Close the top of a robot's electrical cabinet, 1.6 m above the floor in a dusty hall. 150 a year.

The cabinet's shell is 1.5 mm steel sheet, 670 mm wide and 300 mm deep, with 3 mm outer corner radii. Its front wall and both sides reach up to you. The back is open for a cover, except for a 26 mm return at each end.

Two cable conduits leave through the roof, both 120 mm behind the front wall. One has an M25 fitting on the middle line. The other, M40, sits 140 mm to the left. Their threads are 12 mm long, and the lock nuts inside take 6 and 7 mm. The conduits tug at the fittings as the robot turns, and fitters lean on the roof while they work on the column. No dust may fall in along the edges.

The roof's back edge is carried only at its ends, 618 mm apart. In the shell's 1.5 mm sheet it would sag under a fitter's elbow unless the edge were folded. I take 3 mm instead: stiffness goes with the cube, so the sheet alone is eight times as stiff, and nothing needs bending: the roof is two flat laser blanks of DC01, the sheet and a strip welded under its back edge. The strip stands upright and stiffens this edge further, much as a fold would.

The thickness also suits the conduits. The M40 nut needs 7 mm, and with 3 mm of sheet it still has 2 mm of thread to spare.

The outline is the shell's own, 670 × 300 mm with 3 mm corners, so the edges lie flush and can be welded to the shell along the front, the sides and the two returns. That shuts the dust out there without a gasket. The cover only butts against the back edge, level with the roof's top, and between the returns that alone would leave a seam of 618 mm into which dust can fall. So the strip under this edge, 25 mm deep, stands 2 mm in front of the cover and carries a magnetic rubber seal, 20 mm wide, 2 mm thick and 618 mm long. The seal is glued on after painting, close under the roof and from return to return. It draws the steel cover against itself. A foam gasket would push the cover out, since that is 1.5 mm sheet with its screws 640 mm apart. The cover is lifted 14 mm off its hooks, so a lip close over it would be in its way; along the seal it slides up freely. The strip's ends reach 16 mm behind the returns, with 0.5 mm of play, so that the roof still drops onto the shell.

The two holes are 25.3 and 40.3 mm, just enough for the threads to drop through, so that the tugging doesn't shift the fittings.

The model, in FreeCAD:

```python
"""Cabinet roof."""

import FreeCAD as App
import Part
from FreeCAD import Vector

CABINET_W = 670
CABINET_D = 300
CABINET_T = 1.5
LID_T = 3
GLAND_D = 25
ROOF_GLANDS = [(0, 120), (-140, 120)]
FITTING_D = 40
SEAL_STRIP = (650, 25)              # length and depth; it reaches behind the shell's returns
SEAL_T = 2                          # magnetic seal between the strip and the cover


def cabinet_lid(holes):
    lid = Part.makeBox(CABINET_W, CABINET_D, LID_T, Vector(-CABINET_W / 2, 0, 0))
    corners = [e for e in lid.Edges if e.BoundBox.ZLength > LID_T / 2]
    lid = lid.makeFillet(2 * CABINET_T, corners)
    for points, d in holes:
        for x, y in points:
            lid = lid.cut(Part.makeCylinder(d / 2, LID_T + 2, Vector(x, y, -1)))
    return lid


def make_cabinet_roof():
    """The strip under its back edge carries the seal on which the cover lies"""
    lid = cabinet_lid([(ROOF_GLANDS[:1], GLAND_D + 0.3), (ROOF_GLANDS[1:], FITTING_D + 0.3)])
    strip = Part.makeBox(SEAL_STRIP[0], LID_T, SEAL_STRIP[1],
                         Vector(-SEAL_STRIP[0] / 2, CABINET_D - SEAL_T - LID_T, -SEAL_STRIP[1]))
    return lid.fuse(strip).removeSplitter()


result = make_cabinet_roof()
Part.show(result)
```
